Each cable lug on a 400 V terminal sits in a bay 20.4 mm wide, and a fitter must be able to flip its front guard up with one finger and have it stay there. The guard turns on a slotted spring pin, 2.3 mm across when free and 22 mm long, which is seated in the terminal's side wall. Measured from that pin's axis, the terminal leaves 3.4 mm free all round and 19.9 mm of width, its middle barrier stops the guard 1 mm in front, its lower edge is 31 mm below, and the steel panel behind it is 25.5 mm away. The place is indoors, and 12,000 are needed a year.

This is a flap that has to hold its place without a catch. It is injection moulded in flame-retardant polycarbonate, which is tough enough for a thin part that is flipped by hand; 12,000 a year pay for the mould.

The plate is 19.6 mm wide and 2 mm thick, and reaches 31 mm below the axis, level with the terminal's lower edge. Its back lies 1 mm in front of the axis, so it shuts flat against the middle barrier.

The hinge barrel is 6 mm across, which leaves 0.4 mm to the terminal all round. Its 2 mm hole squeezes the 2.3 mm spring pin, and that friction holds the flap. A pocket 8.6 mm wide from behind leaves two knuckles of 5.5 mm and thins the barrel's middle, where solid plastic would sink.

Opened, the plate's edge meets the panel 25.5 mm behind the axis. It then leans 49° past upright and cannot fall shut.

CAD program (OpenSCAD, mm):

```openscad
// Terminal cover. Flips up about x through its origin until it leans on the panel; its two knuckles grip the pin.

$fn = 96;

BASE_H = 34;
DRAFT = 0.5;
BASE_ROOT = 0.7;  // radius of inside corners
RIB_ROOT = 0.5;  // radius at the foot of ribs and cores
FLAP_W = 19.6;
FLAP_T = 2;
FLAP_BARREL = 3;
FLAP_L = BASE_H - FLAP_BARREL;
FLAP_CORE = [8.6, 3.4];  // pocket between its two knuckles
FLAP_CORE_D = 4.2;
PIN_D = 2;

back = FLAP_T - FLAP_BARREL;
eps = 0.01;

// One corner of a core: a drafted pin with a rounded tip, pointing up.
module core_corner(deep) {
    tip_z = deep - RIB_ROOT;
    tip_r = BASE_ROOT - tip_z * tan(DRAFT) - RIB_ROOT / cos(DRAFT);
    steps = 16;
    rotate_extrude()
        polygon(concat(
            [[0, -eps], [BASE_ROOT + eps * tan(DRAFT), -eps]],
            [for (i = [0 : steps])
                let (a = DRAFT + (90 - DRAFT) * i / steps)
                [tip_r + RIB_ROOT * cos(a), tip_z + RIB_ROOT * sin(a)]],
            [[0, deep]]
        ));
}

// What a drafted core with rounded edges takes out of a moulding, along z.
module core_pin(size, deep) {
    hull()
        for (x = [-1, 1], y = [-1, 1])
            translate([x * (size[0] / 2 - BASE_ROOT), y * (size[1] / 2 - BASE_ROOT), 0])
                core_corner(deep);
}

// Profile across the hinge: x is the cover's y, y is its z.
module section() {
    circle(r = FLAP_BARREL);
    translate([-FLAP_BARREL, -FLAP_BARREL])
        square(FLAP_BARREL);
    translate([back - FLAP_T, -FLAP_L])
        square([FLAP_T, FLAP_L]);

    // inside corner between flap and barrel
    difference() {
        translate([back - eps, -FLAP_BARREL - BASE_ROOT])
            square(BASE_ROOT + eps);
        translate([back + BASE_ROOT, -FLAP_BARREL - BASE_ROOT])
            circle(r = BASE_ROOT);
    }
}

module cover() {
    difference() {
        rotate([90, 0, 90])
            linear_extrude(height = FLAP_W, center = true)
                section();

        // pocket
        translate([0, FLAP_BARREL, 0])
            rotate([90, 0, 0])
                core_pin(FLAP_CORE, FLAP_CORE_D);

        // pin hole
        rotate([0, 90, 0])
            cylinder(d = PIN_D, h = FLAP_W + 2 * eps, center = true);
    }
}

cover();
```
